- Closes a robot wrist over its drive board, to IP54, in a dusty cabin. It comes off for every repair.
- Datum: the joint axis, with heights from the side port's axis; 0° points to the port.
- Housing rim: Ø75, 21.3 high on the axis, rising toward the port at 23.5°.
- A foam gasket on the rim works at 1.7 mm thick.
- Three M3 standoffs end at height 45.6, on R30.5 at 60°, 180° and 300°.
- Inside: a Ø68 board at 32 to 33.6, wires up to 50, and a post at 180° out to R34.7, up to 24.
- A type label goes on the tall side, away from the port.
- Only knocks and screw forces load it.
- 4,500 a year.

At 4,500 a year a mould pays, and ASA suits a thin cover that gets knocked. The wall is 2 mm. The crown lies at 54.5, so its inside clears the wires by 2.5 mm.

The whole shape releases along the joint axis, so the mould needs no slides. The sides have 2° of draft, and the screw pockets open upward and outward. Their floors lie at 47.6, which puts 2 mm of plastic on each standoff.

The rim follows the housing's slope and stops 0.8 mm above it. A rebate 0.9 deep takes the rest of the gasket, so the foam works at 1.7 mm and can't slide outward. A bead round the rim, 5 mm high, gives the rebate its outer wall and stiffens the edge between the three screws.

A field 0.3 mm proud on the tall side takes the label. A thin rib stands beside it.

The model, in FreeCAD:

```python
"""Small cap."""

import math
import FreeCAD as App
import Part
from FreeCAD import Vector

SLANT = 23.5  # slope of the housing's rim under the cap
ROOT = 0.6  # round at the roots of ribs and bosses
CAP_WALL = 2
BEAD_OUT, BEAD_HIGH = 1.6, 5
CAP_GAP = 0.8
GASKET_SQUEEZED = 1.7
POCKET_R = 3.3  # round the cap's screw heads
LABEL_FROM, LABEL_SPAN, LABEL_HIGH, LABEL_PROUD = 136, 30, 22, 0.3

ORIGIN, X, Y, Z = Vector(0, 0, 0), Vector(1, 0, 0), Vector(0, 1, 0), Vector(0, 0, 1)


def sin(degrees):
    return math.sin(math.radians(degrees))


def cos(degrees):
    return math.cos(math.radians(degrees))


def tan(degrees):
    return math.tan(math.radians(degrees))


radius = 37.5
rim = 21.3  # height of the sloping rim on the axis
top = 54.5  # crown of the cap, on the axis
crown = (900, 1)  # its radius, and how it leans away from the port
cap_edge = 7
cap_draft = 2
posts = ((60, 47.6), (180, 47.6), (300, 47.6))  # cap screws: angle, floor of the pocket
post_circle = 30.5
CLEARANCE = {3: 3.4}

lowest = rim - radius * tan(SLANT)
low = lowest - 4


def below_rim(offset):
    """The space under the rim's plane, raised by offset along its normal."""
    space = Part.makeBox(200, 200, 100, Vector(-100, -100, offset - 100))
    space.rotate(ORIGIN, Y, -SLANT)
    space.translate(Vector(0, 0, rim))
    return space


def rib(inner, outer, half, top, foot, draft):
    """A drafted rib along x, round at its inner end and square at its outer one; the sizes hold at its top."""
    sections = []
    for z in (foot, top):
        more = (top - z) * tan(draft)
        side = half + more
        start, end = Vector(inner, side, z), Vector(inner, -side, z)
        sides = Part.makePolygon([start, Vector(outer + more, side, z), Vector(outer + more, -side, z), end])
        arc = Part.Arc(end, Vector(inner - side, 0, z), start).toShape()
        sections.append(Part.Wire(sides.Edges + [arc]))
    return Part.makeLoft(sections, True, True)


def pocket(angle, floor, half, high):
    """A rib turned upside down, widening upwards from its floor."""
    piece = rib(post_circle, radius + 3, half, 0, -high, 2)
    piece.Placement = App.Placement(Vector(0, 0, floor), App.Rotation(Z, angle) * App.Rotation(X, 180))
    return piece


def cap_radius(z):
    return radius - (z - lowest) * tan(cap_draft)


def dome(inset):
    crown_radius, lean = crown
    high = top + 20
    body = Part.makeCone(cap_radius(low) - inset, cap_radius(high) - inset, high - low, Vector(0, 0, low))
    sphere = Part.makeSphere(crown_radius - inset)
    sphere.Placement = App.Placement(
        Vector(crown_radius * sin(lean), 0, top - crown_radius * cos(lean)),
        App.Rotation(X, 90) * App.Rotation(Z, -90))
    body = body.common(sphere)
    edges = [e for f in body.Faces if isinstance(f.Surface, Part.Sphere) for e in f.Edges]
    return body.makeFillet(cap_edge - inset, edges)


def cap_outside():
    """The cap's outer body: dome, bead and screw pockets."""
    bead_r, bead_h = radius + BEAD_OUT + 0.3, top + 10 - low
    bead = Part.makeCone(bead_r, bead_r - bead_h * tan(0.6), bead_h, Vector(0, 0, low))
    bead = bead.common(below_rim(CAP_GAP + BEAD_HIGH))
    bead = bead.makeFillet(1.2, max(bead.Faces, key=lambda f: f.CenterOfMass.z).Edges)
    cap = dome(0).fuse(bead).removeSplitter()
    # label field and rib on the tall side
    for start, span, high in ((LABEL_FROM, LABEL_SPAN, lowest + LABEL_HIGH), (178.5, 3, top - cap_edge - 2)):
        corners = [
            Vector(radius - 1.5, 0, lowest),
            Vector(radius + LABEL_PROUD, 0, lowest),
            Vector(cap_radius(high) + LABEL_PROUD, 0, high),
            Vector(radius - 1.5, 0, high),
        ]
        field = Part.Face(Part.makePolygon(corners + corners[:1]))
        field.rotate(ORIGIN, Z, start)
        cap = cap.fuse(field.revolve(ORIGIN, Z, span)).removeSplitter()
    for angle, floor in posts:
        cap = cap.cut(pocket(angle, floor, POCKET_R, top + 9 - floor))
    return cap.cut(below_rim(CAP_GAP))


def cap_room():
    """The hollow in the cap, with the gasket's rebate and the screws' holes."""
    rebate = Part.makeCylinder(gasket_radii()[1] + 0.05, top - low, Vector(0, 0, low))
    rebate = rebate.common(below_rim(GASKET_SQUEEZED))
    room = dome(CAP_WALL)
    for angle, floor in [post for post in posts if post[0] <= 180]:
        boss = pocket(angle, floor - CAP_WALL, POCKET_R + 1.7, top + 11 - floor)
        walls = (room.Shells[0], boss.Shells[0])
        room = room.cut(boss)
        # the roots, where the boss meets the inside of the dome
        roots = []
        for e in room.Edges:
            middle = Part.Vertex(e.valueAt((e.FirstParameter + e.LastParameter) / 2))
            if all(middle.distToShape(wall)[0] < 0.01 for wall in walls):
                roots.append(e)
        room = room.makeFillet(ROOT, roots)
    room = room.common(Part.makeBox(200, 100, 200, Vector(-100, 0, -100)))
    room = room.fuse(room.mirror(ORIGIN, Y)).removeSplitter()
    room = room.fuse(rebate).removeSplitter()
    for angle, floor in posts:
        place = Vector(post_circle * cos(angle), post_circle * sin(angle), floor - CAP_WALL)
        room = room.fuse(Part.makeCylinder(CLEARANCE[3] / 2, CAP_WALL, place))
    return room


def gasket_radii():
    return radius - 2.6, radius + 0.4


result = cap_outside().cut(cap_room()).removeSplitter()
Part.show(result)
```
